Each of the two uprights that carry a forklift's control box needs a cover for its cables: 400 a year.

Datum is the top of the upright's foot. The cables come up through a 28 mm hole in the foot, its centre 18 mm from the upright's flat inner face. They climb along that face and bend away towards the box at 298 mm. The upright is 82 wide here, and the hole is 30 from its rear edge. The upright is structural steel, 20 thick.

The cables must be shielded from knocks and from parts lifted out beside them during service. They are drawn in lengthwise after painting, with no edge across their way.

The upright is already one wall, so the duct only needs three. A channel with its open side against the upright closes the space.

The section is 50 × 35 × 3. Inside it leaves 44 × 32 mm. The hole's far edge is 18 + 14 = 32 from the upright, so it is just flush with the duct's inner wall, and no ledge crosses the cables. At 50 wide it stays within the upright's edges and leaves room for welds beside it.

It is 268 long and stands on the foot. It stops 30 below the point where the cables turn off, so they don't bend over its rim.

S235 channel is sawn to length, with no bending and no holes. The 3 mm wall takes knocks and can be welded to the thick upright.

The part in OpenSCAD (millimetres):

```openscad
// Cable duct.

$fn = 96;

DECK_TOP = 820;
SOLE_T = 12;
DUCT_TOP = 1100;

DUCT = [50, 35, 3];

module channel(width, height, wall, z0, z1) {
    translate([0, 0, z0])
        linear_extrude(height = z1 - z0)
            polygon([
                [-width / 2, 0],
                [width / 2, 0],
                [width / 2, height],
                [width / 2 - wall, height],
                [width / 2 - wall, wall],
                [wall - width / 2, wall],
                [wall - width / 2, height],
                [-width / 2, height]
            ]);
}

channel(DUCT[0], DUCT[1], DUCT[2], 0, DUCT_TOP - DECK_TOP - SOLE_T);
```
